Under each side tube of a mower's aluminium frame, something must hold one end of the cross shaft that lifts the front of the cutting deck; 8,000 are needed a year. Measured from the shaft's axis, the underside of the 32 mm tube passes 45.6 mm above it and rises 22 degrees toward the rear. The shaft is 20 mm across, ends 1.3 mm short of this part, and must be stopped there; a plastic plug with a 16.4 mm head stands 4 mm out of its end and must stay free. The shaft's plastic bearing has two holes for M5 screws, 42 mm apart, on a line through the axis that rises 20 degrees toward the rear. The shaft pushes fore and aft with up to 700 N, and on a steep bank the deck leans on its end with 96 N. The frame is welded and powder-coated, and works in wet grass.

The part only has to hang a bearing from a tube, so a flat plate does it: 4 mm aluminium 5052, laser-cut, deburred and welded along its sloping top edge. That edge follows the tube's 22 degrees over 67 mm.

The hole on the axis is 18 mm. The plug's 16.4 mm head passes into it, while the 20 mm shaft can't, so the plate itself is the end stop. Two 5.5 mm holes beside it take the bearing's screws. In a 17 mm hole the plug could rub: its head would have 0.3 mm round it, while the shaft can sit 0.61 mm off centre, 0.25 mm by the screws' play in this plate, 0.23 mm by their play in the bearing and 0.13 mm by its own play in the bore, the last two at the narrow ends of the bearing's tapered holes. The 18 mm leave 0.8 mm round the head and still stop the shaft, which overlaps the hole's edge by 0.39 mm even when it sits that far off.

A 7.4 mm slot runs under the tube and leaves two legs, together 25 mm wide. Here the sideways load is worst: 96 N x 35 mm over 25 x 4² / 6 = 67 mm³ gives 50 MPa, which the alloy bears even softened by welding. The 700 N act in the plate's own plane, where it is far stiffer. The lower corners are rounded by 10 to 14 mm.

The part in CadQuery (millimetres):

```python
"""Front link plate, in the mower's coordinates: x runs rearward from midway between the axles, y up from the ground. The shaft's axis is at FRONT_PIVOT."""

from math import cos, radians, tan
import cadquery as cq

TUBE = 32
CAGE_Z = 339
KNEE_Y = -190
NOSE_DROP = 22
PLATE_T = 4
FRONT_PIVOT = (-235, 258)
BLOCK_PITCH = 42
FRONT_BLOCK_TILT = 20


def slope(angle):
    return tan(radians(angle))


def cage_z(y):
    return CAGE_Z + (y - KNEE_Y) * slope(NOSE_DROP)


def under(y, down=0):
    return y, cage_z(y) - TUBE / 2 / cos(radians(NOSE_DROP)) - down


outline = [under(-206), (-204, 262), (-232, 238), (-268, 236), under(-268)]
slot = [under(-218, 10), under(-256, 10), under(-256, 18), under(-218, 18)]

window = cq.Workplane("XY").polyline(slot).close().extrude(PLATE_T).edges("|Z").fillet(2.4)

result = (
    cq.Workplane("XY")
    .polyline(outline)
    .close()
    .center(*FRONT_PIVOT)
    .circle(18 / 2)
    .polarArray(BLOCK_PITCH / 2, FRONT_BLOCK_TILT, 360, 2)
    .circle(5.5 / 2)
    .extrude(PLATE_T)
    .edges(cq.selectors.NearestToPointSelector((-204, 262, PLATE_T / 2)))
    .fillet(10)
    .edges(cq.selectors.NearestToPointSelector((-232, 238, PLATE_T / 2)))
    .fillet(14)
    .edges(cq.selectors.NearestToPointSelector((-268, 236, PLATE_T / 2)))
    .fillet(10)
    .cut(window)
)
```
